Two fans cool the electronics in a robot cart's cabinet. They hang on a removable panel in its rear wall and draw air in through it. Datum: centre of the opening, seen from outside.

- Opening 320 × 120 mm with corners of 6 mm, in a painted steel wall 1.5 mm thick. The panel lies flush in it.
- Strips behind the upper and lower edges, touching the wall's inner face, have M4 threads at (±140, ±52) mm. They leave 88 mm of height free between them.
- Fans 80 mm square and 25 mm thick, centred at (±60, 0) mm. Each takes two M4 screws, at (35.75, 35.75) and (−35.75, −35.75) mm from its own centre.
- Fingers must not reach the blades, and the cut edges will be handled.
- Indoors. 100 a year.

To lie flush, the panel has the wall's own thickness: 1.5 mm DC01 sheet. It is laser cut flat, 318.8 × 118.8 mm, which leaves a 0.6 mm gap all round for paint and fitting. Everything on it is a hole, so it needs no bend and no tool.

In front of each fan are seven slots, 54 × 5 mm, at a pitch of 9 mm. A finger does not pass 5 mm, but a fingertip enters, and ISO 13857 asks for 10 mm of distance behind such a slot. Directly against the panel, a fan's blades could begin 1.5 mm behind its outer face, 8.5 mm too near. So a closed frame stands between each fan and the panel, cut from aluminium plate, 80 mm square, 10 mm thick and open in front of the blades. They then begin at least 10 + 1.5 = 11.5 mm behind the outer face, out of a fingertip's reach. The frame fits between the strips with 4 mm to spare above and below. It is a part of its own, with a 76 mm bore like the fan's and 4.5 mm holes for the fan's two screws; the model below builds the panel alone. M4 × 20 screws pass through panel and frame, and enter the fan by 8.5 mm. The fans reach 35 mm into the cabinet, which is free there. Each group is 54 × 59 mm and stays clear of the fan's screws. It opens about 1,850 mm², roughly half of the fan's own ring, so the airflow is still to be measured.

Four 4.5 mm holes take the screws into the strips, and four more hold the fans. Edges are broken 0.3 mm on both faces by hand brushing, since the panel is too large for our tumbler, and then it is powder coated.

The model, in build123d:

```python
"""Cabinet hatch."""

from collections import namedtuple
from functools import cache
from build123d import *

LENGTH = 840
SHEET = 1.5
HATCH_W, HATCH_H, LOWER_HATCH_Z, UPPER_HATCH_Z = 320, 120, 255, 510  # in the rear
SCREW_END = 20
SCREW_EDGE = 8
FAN_Y = 60
FAN_PITCH = 71.5
WINDOW_GAP = 0.6
EDGE_BREAK = 0.3  # on cut edges that a hand meets
CLEAR = {2: 2.4, 2.5: 2.9, 3: 3.4, 4: 4.5, 5: 5.5, 6: 6.6, 8: 9}
CAP_HEAD = {2: 3.8, 2.5: 4.5, 3: 5.5, 4: 7, 5: 8.5, 6: 10, 8: 13}
SUNK = 0.3  # countersunk heads lie this far under the face
SIGNS = (1, -1)
Drilled = namedtuple("Drilled", "place d depth blind thread thread_depth sink counterbore reamed")


def done(piece):
    """The finished piece, with the list of its holes and its lathe or bending outline."""
    piece.part.holes, piece.part.outline = getattr(piece, "holes", []), getattr(piece, "outline", None)
    return piece.part


def chamfered(points):
    """A closed outline in which a third number breaks that corner."""
    result = []
    for k, (a, b, *size) in enumerate(points):
        ends = [Vector(*points[(k + way) % len(points)][:2]) - Vector(a, b) for way in (-1, 1)]
        result += [(a + e.X / e.length * size[0], b + e.Y / e.length * size[0]) for e in ends] if size else [(a, b)]
    return result


def half_section(points):
    return Face(Wire.make_polygon([(r, 0, z) for r, z in chamfered(points)]))


def spun(points, place=Location()):
    return Solid.revolve(half_section(points), 360, Axis.Z).moved(place)


def cut_holes(piece, places, d, depth, blind=False, thread=0, thread_depth=0, sink=0, counterbore=None, reamed=False):
    """Holes from each place along its -z; a blind one ends in the drill's point."""
    mouth = max(d, thread) / 2
    if sink:
        wall = [(0, 0.2), (sink / 2 + 0.2, 0.2), (mouth, mouth - sink / 2)]
    elif counterbore:
        wall = [(0, 0), (counterbore[0] / 2, 0), (counterbore[0] / 2, -counterbore[1]), (mouth, -counterbore[1])]
    else:
        wall = [(0, 0), (mouth, 0)]
    if thread and blind:
        wall += [(mouth, -thread_depth), (d / 2, -thread_depth)]
    tool = spun([*wall, (d / 2 if blind else mouth, -depth), (0, -depth - 0.3 * d * blind)])
    add([tool.moved(place) for place in places], mode=Mode.SUBTRACT)
    piece.holes = getattr(piece, "holes", []) + [Drilled(place, d, depth, blind, thread, thread_depth, sink, counterbore, reamed) for place in places]


def clear(piece, places, screw, depth, sunk=False, counterbore=0):
    """Clearance holes for that screw: plain, countersunk for ISO 10642, or counterbored so deep."""
    cut_holes(piece, places, CLEAR[screw], depth, sink=sunk * (2.24 * screw + 2 * SUNK), counterbore=counterbore and (CAP_HEAD[screw] + (0.5 if screw < 4 else 1), counterbore))


def pair(x, y, z=0, turn=Location()):
    return [Pos(s * x, s * y, z) * turn for s in SIGNS]


def four(x, y, z=0, turn=Location()):
    return [Pos(a * x, b * y, z) * turn for a in SIGNS for b in SIGNS]


Opening = namedtuple("Opening", "place width height")
LOWER_HATCH, UPPER_HATCH = (Opening(Plane((-LENGTH / 2, 0, z), (0, -1, 0), (-1, 0, 0)).location, HATCH_W, HATCH_H) for z in (LOWER_HATCH_Z, UPPER_HATCH_Z))


def panel_screws(opening):
    return four(opening.width / 2 - SCREW_END, opening.height / 2 - SCREW_EDGE)


def break_edges(piece):
    """Breaks a sheet's cut edges on both its faces; those of round holes lie under what is fitted there."""
    cuts = [face for face in piece.faces() if face.area < SHEET * face.outer_wire().length]
    chamfer([edge for face in cuts for edge in face.edges() if edge.length > 2 * SHEET and not edge.is_closed], EDGE_BREAK)


def flush_panel(piece, opening, vents=()):
    with BuildSketch() as outline:
        RectangleRounded(opening.width - 2 * WINDOW_GAP, opening.height - 2 * WINDOW_GAP, 6 - WINDOW_GAP)
        for vent in vents:
            with Locations(vent), GridLocations(1, 9, 1, 7):
                SlotOverall(54, 5, mode=Mode.SUBTRACT)
    extrude(outline.sketch, -SHEET)
    break_edges(piece)
    clear(piece, panel_screws(opening), 4, SHEET)


FAN_SCREWS = pair(FAN_PITCH / 2, FAN_PITCH / 2)


@cache
def make_cabinet_hatch():
    """The fans draw air in through its slots. They stand on frames 10 thick, which keep their blades out of a fingertip's reach."""
    with BuildPart() as panel:
        flush_panel(panel, UPPER_HATCH, pair(FAN_Y, 0))
        clear(panel, [fan * hole for fan in pair(FAN_Y, 0) for hole in FAN_SCREWS], 4, SHEET)
    return done(panel)


result = make_cabinet_hatch()
```
